The dust port on a router's head is wider than the workshop's vacuum hose. A reducer is needed between them.

- The port is a vertical PVC tube, 98 mm outside and 88 mm inside, open at the top.
- The hose ends in a rubber cuff whose spigot, 58.8 mm across and 19 mm long, is pushed in from above and must grip by itself. It should pull out by hand.
- The reducer stays on the port for good and must seal against 0.2 bar of suction.
- Load: the hose's weight and drag while the head moves, up to 50 N in any direction.
- Dry wood dust and chips pass through; no liquid.
- One per machine, 300 a year.

With 50 N of load and dry air, almost any material would do, so the cheapest way to make a thick ring wins: routing it from 19 mm MDF in one clamping. A moulded reducer would need a tool for only 300 pieces.

The bore is 58 mm, 0.8 mm under the rubber spigot, which grips over most of its 19 mm and still comes out by hand. The lower 13 mm is a plug of 87.8 mm, leaving 0.1 mm all round in the port for glue. That joint has about 3,600 mm² of area, far more than 50 N needs, and it seals the gap.

Above it a 6 mm rim, 98 mm across, rests on the tube's end and sets the depth. It is flush with the tube outside, so nothing catches. The wall between bore and plug is 15 mm, thick enough not to split when the cuff is pushed in.

The part in FreeCAD (millimetres):

```python
"""Hose adapter."""

import FreeCAD as App
import Part
from FreeCAD import Vector

MDF = 19
GLUE_GAP = 0.2
DUST_D = 98
DUST_BORE = 88
ADAPTER_RIM = 6
CUFF_D = 58


def disc(d, z0, z1):
    return Part.makeCylinder(d / 2, z1 - z0, Vector(0, 0, z0))


adapter = disc(DUST_D, 0, ADAPTER_RIM)
adapter = adapter.fuse(disc(DUST_BORE - GLUE_GAP, ADAPTER_RIM - MDF, 0))
adapter = adapter.cut(disc(CUFF_D, ADAPTER_RIM - MDF, ADAPTER_RIM))

result = adapter.removeSplitter()
Part.show(result)
```
